- Tilts a gripper's head when an air cylinder pushes on it.
- Datum: the pivot axis. Two flanged bushes, 16 mm outside with 4.8 mm seats, are pressed in from both sides. They turn in a fork with a 14 mm gap; each flange is 1.75 mm thick.
- The cylinder's clevis has a 10 mm pin, 67 mm ahead and 27 mm below. Its slot is 10.2 mm wide.
- The head's steel bridge is fixed below for good: its flat top is 23 mm down, 25 mm deep and centred under the pivot.
- The fork's cheeks end 15 mm below the axis and 15 mm ahead of it.
- Push at the clevis: 1,047 N. Swing: 15 degrees.
- Painted, in acid mist; we build 20 a year.

All of the work is in one plane, so this is a flat plate. With 10 mm of S355 and two 1.75 mm flanges it is 13.5 mm wide in the 14 mm gap. Laser cutting gives the outline without tooling.

The arm is weakest where it leaves the pivot's ear. There 1,047 N x 52 mm = 54 N m meets a section 18 mm high, which is 100 MPa. To get that height, the lower edge steps 7 mm down in front of the bridge. Without the step it would be 11 mm high and see 270 MPa. The step also gives the weld a second face.

The ear has 15 mm radius, leaving 7 mm round the bushes, and the nose 11 mm, leaving 6 mm round the pin. From 50 mm ahead the plate is skimmed to 9.6 mm so that it moves freely in the clevis. Both holes are reamed after welding, which would distort them.

The part in CadQuery (millimetres):

```python
"""Tilt lever. The origin is on the tilt axis."""

import math
import cadquery as cq

pivot_z = 350
lever_t, lever_ear, lever_nose, lever_top, lever_bottom = 10, 15, 11, 338, 320
nose_t, nose_y = 9.6, -50  # the lever is skimmed where it lies in the clevis
bush_d = 16
clevis_y, clevis_z, clevis_pin_d = -67, 323, 10
bridge_w = 25
bridge_top = 327


def touch(point, centre, radius, side):
    """Where a line from point touches a circle, on its left (1) or right (-1) as seen from the centre."""
    dx, dy = point[0] - centre[0], point[1] - centre[1]
    angle = math.atan2(dy, dx) + side * math.acos(radius / math.hypot(dx, dy))
    return centre[0] + radius * math.cos(angle), centre[1] + radius * math.sin(angle)


pin, root = (clevis_y, clevis_z - pivot_z), (-lever_ear, lever_top - pivot_z)
low, bridge = lever_bottom - pivot_z, bridge_top - pivot_z

part = (
    cq.Workplane("XY")
    .polyline([
        (bridge_w / 2, bridge), (lever_ear, bridge + 6), (lever_ear, 0), (-lever_ear, 0), root,
        touch(root, pin, lever_nose, 1), (clevis_y, low), (-bridge_w / 2, low), (-bridge_w / 2, bridge),
    ])
    .close()
    .extrude(lever_t)
    .edges(cq.selectors.NearestToPointSelector((*root, lever_t / 2)))
    .fillet(4)
)
part = part.union(cq.Workplane("XY").circle(lever_ear).extrude(lever_t))
part = part.union(cq.Workplane("XY").center(*pin).circle(lever_nose).extrude(lever_t))
part = part.cut(cq.Workplane("XY").center(*pin).circle(clevis_pin_d / 2).extrude(lever_t))
part = part.cut(cq.Workplane("XY").circle(bush_d / 2).extrude(lever_t))
part = part.cut(
    cq.Workplane("XY")
    .box(4 * lever_nose, 4 * lever_nose, lever_t, centered=(False, True, False))
    .translate((nose_y - 4 * lever_nose, pin[1], nose_t))
)

result = part
```
